A robot's plinth has a sloping box on each side; this piece closes the right one over its front, top and back. Coordinates: y to the rear from the robot's centre, z up from the plinth's underside.
- It lies on the edges of two upright plates, each 9.53 mm thick, 78 mm apart over their outer faces.
- Their profile: (148, 0), (148, 140), (60, 228), (−40, 228), (−230, 52), (−243, 0), with 3 mm corner radii. The inner plate stops at z 190.
- Each plate has M4 threads in mid-edge at (−217, 64), (−168, 109) and (148, 80).
- Above z 190 the torso overhangs the box's inner side by about 10 mm.
- It must come off for service. Staff touch its edges, and drinks splash it.
- One per robot, 60 a year.

One strip can follow the whole profile, so there is no seam across the top. I laser-cut it from 1.9 mm 5052-H32, which bends at a 3 mm inside radius without cracking, and bend it four times: 45°, 45°, 43° and 33°. All bends go the same way and run straight across, so the press brake needs no special tool.

The strip is 78 mm wide, flush with both plates. Where the torso comes over the box I notch the inner edge 12 mm deep, over everything above z 190. That leaves about 2 mm of air where the torso comes closest, and the cover slides off sideways without moving the torso.

The notch's edge lies 2.5 mm beyond the inner plate, so over a plain edge a spill on the flat top would run into the box. I therefore lay a bead of polyurethane sealant for food areas on the coated outside, 3 mm high and 3 mm wide, along the notch's whole length and 1 mm back from its edge, and a second one like it along the cover's outer edge, over the same stretch. The plugs of the external stop and the safety inputs sit on the box's outer side, right below, so a spill must not run off there; between the two beads it runs down the front and back slopes. The torso widens by about 1 mm over the height of a bead, which the 1 mm set-back makes up for, so the 2 mm of air stays. The model shows the beads in one with the sheet, but they are laid on last, after bending and coating.

Six 4.5 mm holes meet the M4 threads, two at each height. The cut edges are broken by 0.25 mm before bending, since hands meet them, and powder coating follows.

The model, in CadQuery:

```python
"""Cheek cover right. Its inner edge is at x = 0, which lies 160 mm to the right of the robot's centre."""

import cadquery as cq

CLEAR = {2.5: 2.9, 3: 3.4, 4: 4.5, 5: 5.5, 6: 6.6, 8: 9, 10: 11}
EDGE_BREAK = 0.25  # on sheets that a hand meets, and that are too large to tumble
CHEEK_W = 78
CHEEK_T = 9.53
PLINTH_SHEET = 1.9
PLINTH_BEND = 3
CHEEK = ((148, 0), (148, 140), (60, 228), (-40, 228), (-230, 52), (-243, 0))  # y, z
CHEEK_NOTCH_Z, CHEEK_NOTCH_W, CHEEK_SCREWS = 190, 12, (18, 84)  # room for the torso; screws up the slope
CHEEK_BEAD, CHEEK_BEAD_BACK = 3, 1  # sealant, laid on after coating: height and width, and distance from the edge


def strip(path, thickness):
    """The section of a bent sheet. The path is its inside, and turns left round each (x, y, radius)."""
    runs = [cq.Vector(b[0] - a[0], b[1] - a[1]).normalized() for a, b in zip(path, path[1:])]
    outside = []
    for corner, a, b in zip(path, runs[:1] + runs, runs + runs[-1:]):
        mitre = thickness / (1 + a.dot(b))
        outside.append((corner[0] + (a.y + b.y) * mitre, corner[1] - (a.x + b.x) * mitre, *(radius + thickness for radius in corner[2:])))
    points = outside + path[::-1]
    section = cq.Sketch().polygon([p[:2] for p in points + points[:1]])
    for x, y, radius in (p for p in points if len(p) == 3):
        section = section.vertices(cq.selectors.NearestToPointSelector((x, y, 0))).fillet(radius).reset()
    return section


def across(edge):
    """Whether an edge runs through the thickness of the sheet."""
    return abs(edge.Length() - PLINTH_SHEET) < 1e-3


def cheek_screw_faces():
    """Where the cover's screws go into the edge of a cheek plate."""
    back, (y1, z1), (y0, z0) = CHEEK[0][0], CHEEK[3], CHEEK[4]
    up = cq.Vector(0, y1 - y0, z1 - z0).normalized()
    slope = [
        cq.Plane(origin=(-CHEEK_T / 2, y0 + up.y * run, z0 + up.z * run), xDir=(-1, 0, 0), normal=(0, -up.z, up.y))
        for run in CHEEK_SCREWS
    ]
    return [*slope, cq.Plane(origin=(-CHEEK_T / 2, back, 80), xDir=(-1, 0, 0), normal=(0, 1, 0))]


def cheek_path():
    return [CHEEK[0], *((*corner, PLINTH_BEND) for corner in CHEEK[1:-1]), CHEEK[-1]]


def make_cheek_cover(edge_break=EDGE_BREAK):
    """It is notched where the torso swells over it, and two beads of sealant lead a spill off its top."""
    (y0, z0), (y1, z1), (y2, _), (y3, z3) = CHEEK[1:5]
    notch = [
        (y0 + (y1 - y0) * (CHEEK_NOTCH_Z - z0) / (z1 - z0), CHEEK_NOTCH_Z),
        *cheek_path()[2:4],
        (y3 + (y2 - y3) * (CHEEK_NOTCH_Z - z3) / (z1 - z3), CHEEK_NOTCH_Z),
    ]
    cover = cq.Workplane("YZ").placeSketch(strip(cheek_path(), PLINTH_SHEET)).extrude(-CHEEK_W)
    cover = cover.cut(cq.Workplane("YZ").placeSketch(strip(notch, PLINTH_SHEET)).extrude(-CHEEK_NOTCH_W))

    # both sides of every cut through the sheet
    cover = (
        cover.faces()
        .filter(lambda face: any(across(edge) for edge in face.Edges()))
        .edges()
        .filter(lambda edge: not across(edge))
        .chamfer(edge_break)
    )

    for x in (CHEEK_NOTCH_W + CHEEK_BEAD_BACK, CHEEK_W - CHEEK_BEAD_BACK - CHEEK_BEAD):
        bead = (
            cq.Workplane("YZ")
            .workplane(offset=-x)
            .placeSketch(strip(notch, PLINTH_SHEET + CHEEK_BEAD))
            .extrude(-CHEEK_BEAD)
        )
        cover = cover.union(bead)  # drawn square, and in one with the sheet

    for face in cheek_screw_faces():
        screws = (
            cq.Workplane(face)
            .pushPoints([(0, 0), (CHEEK_W - CHEEK_T, 0)])
            .circle(CLEAR[4] / 2)
            .extrude(2 * PLINTH_SHEET, both=True)
        )
        cover = cover.cut(screws)
    return cover


result = make_cheek_cover()
```
